When a drone's centre wing is lowered on to its fuselage, two electrical plugs in the wing must find their sockets unseen. This part holds the plugs. Datum: x aft from the nose tip, y right from the centre line, z up from the drone's feet; millimetres.
- Plugs: x 515, y ±28; flange backs at z 230.5; two M3 screws each, 63.5 apart along x; hoods 54 × 16 rise above the flanges.
- The plugs' shells reach down to z 223.5. The sockets' mouths stand at z 229 and float by 0.75.
- Fuselage deck: top at z 222, with two 8.4 guide holes at x 483.25, y ±45.
- Fix to the wing's spar web, rear face x 475.1, with 8 × 2 caps along its edges, and to a 12 mm tube at x 573, z 236.
- Room: between the wing's skins, from z 226 up to z 258 at the web and z 245 at x 583; guides may reach down to z 200.
- Allow 100 N of mating force per plug.
- Yearly need: 200.

Guide pins, screw seats and two spar joints have to keep their places to a few tenths. One PA12 piece, printed from powder, does that without a tool.

Two ribs, 2.5 mm thick at y ±17, run from the web to the rear tube and fill the wing's depth. They leave 1.75 mm beside each hood. A 1.2 mm plate between them gives a broad bond to the web.

Two bars, 8.6 × 6 mm, back the flanges and take M3 inserts. A plug puts 50 N on each bar, about 10 mm beyond the rib: 500 N mm on 52 mm³, or 10 MPa, which PA12 carries.

The front bar also reaches out to the guide pins. They are 8 mm thick, with tips at z 208 that taper over 6 mm. Their full diameter enters the deck with 8 mm still to go; the plugs meet their sockets at 5.5 mm. So the wing is lined up first, and the floating sockets take up the rest.

The model, in CadQuery:

```python
"""Dock carrier. Two ribs from the centre web to the rear tube, and two bars that back the plugs' flanges. Its pins find the wing deck before the plugs meet their sockets."""

import math
import cadquery as cq

SKIN = 0.8
PLY = 3
GLUE = 0.12
M3_INSERT = (3, 5)
WING_Z = 225
WING_NOSE, WING_DEPTH, WING_CREST, WING_FLAT = 0.033, 0.112, 0.34, 0.33  # Clark Y, its chord at 2 degrees
WING_FLOOR = WING_Z + SKIN
LEAD, TRAIL = 372 + SKIN, 661  # inside the centre wing's skin
CHORD = TRAIL - LEAD
MAIN_SPAR = (458, 241.5)
MAIN_TUBE = (20, 18)
REAR_SPAR = (573, 236)
REAR_TUBE = (12, 10)
CAP, PACKER = (8, 2), (76, 10, 4)
CENTRE_WEB_X = MAIN_SPAR[0] + MAIN_TUBE[0] / 2 + PACKER[2] + PLY / 2 + GLUE
MOUNT_Z = 222
DOCK_X = 515
DOCK_Y = 28
DOCK_HOOD = (54, 16)
DOCK_FLANGE = (69.3, 12.5, 1)
DOCK_SCREWS = 63.5
DOCK_GAP = 6.5
DOCK_PLUG_Z = MOUNT_Z + DOCK_FLANGE[2] + DOCK_GAP
GUIDE_PINS, GUIDE_D, GUIDE_TIP_Z = [(DOCK_X - DOCK_SCREWS / 2, y) for y in (-45, 45)], 8, 208


def block(x, y, z):
    """A box between the given limits."""
    middle = (sum(x) / 2, sum(y) / 2, sum(z) / 2)
    return cq.Workplane("XY", origin=middle).box(x[1] - x[0], y[1] - y[0], z[1] - z[0])


def about(middle, size):
    return middle - size / 2, middle + size / 2


CHORD_STEPS = [1 - math.cos(k * math.pi / 40) for k in range(21)]


def ordinate(u, side):
    """Height of the upper (1) or lower (-1) inner surface, as a share of the chord."""
    if side < 0:
        return WING_NOSE * max(1 - math.sqrt(u / WING_FLAT), 0) ** 3
    t = (u - WING_CREST) / (1 - WING_CREST)
    if t < 0:
        return WING_NOSE + (WING_DEPTH - WING_NOSE) * math.sqrt(max(1 - (1 - u / WING_CREST) ** 2, 0))
    return WING_DEPTH * (1 - t * t * (1.3 - 0.3 * t))


def foil_point(u, side, out=0):
    """(x, z) at that share of the chord, so far outside the inner surface."""

    def at(v):
        return WING_FLOOR + CHORD * ordinate(v, side)

    if u < 1e-6:
        return LEAD - out, at(0)
    slope = (at(u + 1e-5) - at(u - 1e-5)) / (2e-5 * CHORD)
    if u > 0.5:
        return LEAD + CHORD * u, at(u) + side * out * math.hypot(1, slope)
    return LEAD + CHORD * u - side * out * slope / math.hypot(1, slope), at(u) + side * out / math.hypot(1, slope)


def foil_height(x, side, out=0):
    return foil_point((x - LEAD) / CHORD, side, out)[1]


def rib_blank(inset, back, thick):
    """The inside of the wing from the nose back to x, as a plate astride the XZ plane."""
    steps = [(u * (back - LEAD) / CHORD, side) for side in (1, -1) for u in (CHORD_STEPS[:0:-1] if side > 0 else CHORD_STEPS)]
    points = [foil_point(u, side, -inset) for u, side in steps]
    half = cq.Workplane("XZ").spline(points, parameters=list(range(len(points)))).close().extrude(thick / 2)
    return half.mirror("XZ", union=True)


seat, front, rib_y = DOCK_PLUG_Z + DOCK_FLANGE[2], CENTRE_WEB_X + PLY / 2 + 0.1, DOCK_Y - DOCK_HOOD[1] / 2 - 3
across = (-5, 5)

# One rib, with its window, the rear tube's hole and room for both spar caps
low, high = (foil_height(CENTRE_WEB_X, side, -(GLUE + CAP[1] + 0.15)) for side in (-1, 1))
rib = (
    rib_blank(GLUE + 0.03, 628, 2.5)
    .intersect(block((front, REAR_SPAR[0] + REAR_TUBE[0] / 2 + 4), across, (0, 300)))
    .cut(block(about(DOCK_X, 48), across, (seat + 1, seat + 17)).edges("|Y").fillet(7))
    .cut(cq.Workplane("XZ", origin=(0, 5, 0)).center(*REAR_SPAR).circle((REAR_TUBE[0] + 0.2) / 2).extrude(10))
    .cut(block(about(CENTRE_WEB_X, CAP[0] + 0.5), across, (0, low)))
    .cut(block(about(CENTRE_WEB_X, CAP[0] + 0.5), across, (high, 300)))
)
carrier = rib.translate((0, -rib_y, 0)).union(rib.translate((0, rib_y, 0)))

# The front plate and the two bars
carrier = carrier.union(block((front, front + 1.2), (-rib_y, rib_y), (seat, seat + 22)))
for x, reach in zip(about(DOCK_X, DOCK_SCREWS), (GUIDE_PINS[1][1], DOCK_Y)):
    carrier = carrier.union(block(about(x, GUIDE_D + 0.6), about(0, 2 * reach + 9), (seat, seat + 6)))

# The seats of the heat-set inserts, and room beyond them for the screws' tips
d, length = M3_INSERT
screws = cq.Workplane("XY", origin=(0, 0, seat)).pushPoints(
    [(x, y) for x in about(DOCK_X, DOCK_SCREWS) for y in (-DOCK_Y, DOCK_Y)]
)
carrier = carrier.cut(screws.circle((d + 1) / 2).extrude(length))
carrier = carrier.cut(screws.circle((d + 0.4) / 2).extrude(length + 5))

# The guide pins
pin = (
    cq.Workplane("XZ")
    .polyline([(0, GUIDE_TIP_Z), (1.5, GUIDE_TIP_Z), (GUIDE_D / 2, GUIDE_TIP_Z + 6), (GUIDE_D / 2, seat), (0, seat)])
    .close()
    .revolve(360, (0, 0, 0), (0, 1, 0))
)
for x, y in GUIDE_PINS:
    carrier = carrier.union(pin.translate((x, y, 0)))

result = carrier
```
